The side members of a cabinet frame are boxes 44 mm wide and 38 high, of which a folded pan already supplies the outer wall, up to z 36.5, and the floor, 1.5 thick; a part is needed to close the other two sides between corner posts 490 mm apart. With x from the frame's outer side, y from mid-length and z from its outer face, an equipment plate of about 90 kg stands on two such members, its feet bearing on the last 3 mm at the rear end from x 20 inward, and some members take a welded earth stud with a 13 mm flange at x 32.5, 87.5 from mid-length. Installers also want 5.5 mm tapping screws and cable ties at 25 mm steps, indoors behind the seals; yearly demand is 1,200.

Since the pan supplies two walls, this part needs only the other two, so it is a plain angle. I laser-cut it from 1.5 mm DC01 steel, fold it once, and powder-coat it with the welded frame.

The upper leg is 44 mm wide and lies on the edge of the pan's side wall. The other leg reaches down to the pan's floor, so a plate foot, with at most 90 x 9.81 = 880 N, has a standing wall under it instead of a free flange.

Nineteen pilot holes of 4.4 mm run along the upper leg at 25 mm, and nineteen windows of 10 x 12 mm along the inner one for ties. The rows stop early: the last hole's edge is 17.8 mm from the end, which leaves the metal under the foot whole. Between two holes 20.6 mm of flat remains, room for the earth stud's 13 mm flange.

The part in CadQuery (millimetres):

```python
"""Depth rail."""

import cadquery as cq

BAY_D = 600
SHEET = 1.5  # frame sections and panels
POST_W, POST_D, RAIL_H = 44, 55, 38
GRID = 25
ROW_IN = 11.5
PILOT = 4.4
SQUARE_L, SQUARE_W = 10, 12

length = BAY_D - 2 * POST_D
count = length // GRID
r = SHEET  # inside bend radius

# Sheet bent along the rail
rail = (
    cq.Workplane("XZ")
    .moveTo(0, RAIL_H)
    .lineTo(POST_W - r - SHEET, RAIL_H)
    .tangentArcPoint((r + SHEET, -r - SHEET))
    .lineTo(POST_W, SHEET)
    .lineTo(POST_W - SHEET, SHEET)
    .lineTo(POST_W - SHEET, RAIL_H - SHEET - r)
    .tangentArcPoint((-r, r))
    .lineTo(0, RAIL_H - SHEET)
    .close()
    .extrude(length / 2, both=True)
)

# Pilot holes in the top
holes = (
    cq.Workplane("XY", origin=(POST_W - ROW_IN, 0, RAIL_H))
    .rarray(1, GRID, 1, count)
    .circle(PILOT / 2)
    .extrude(-SHEET)
)

# Rectangular windows in the side
windows = (
    cq.Workplane("YZ", origin=(POST_W, 0, RAIL_H - ROW_IN - 2))
    .rarray(GRID, 1, count, 1)
    .rect(SQUARE_L, SQUARE_W)
    .extrude(-SHEET)
)

result = rail.cut(holes).cut(windows)
```
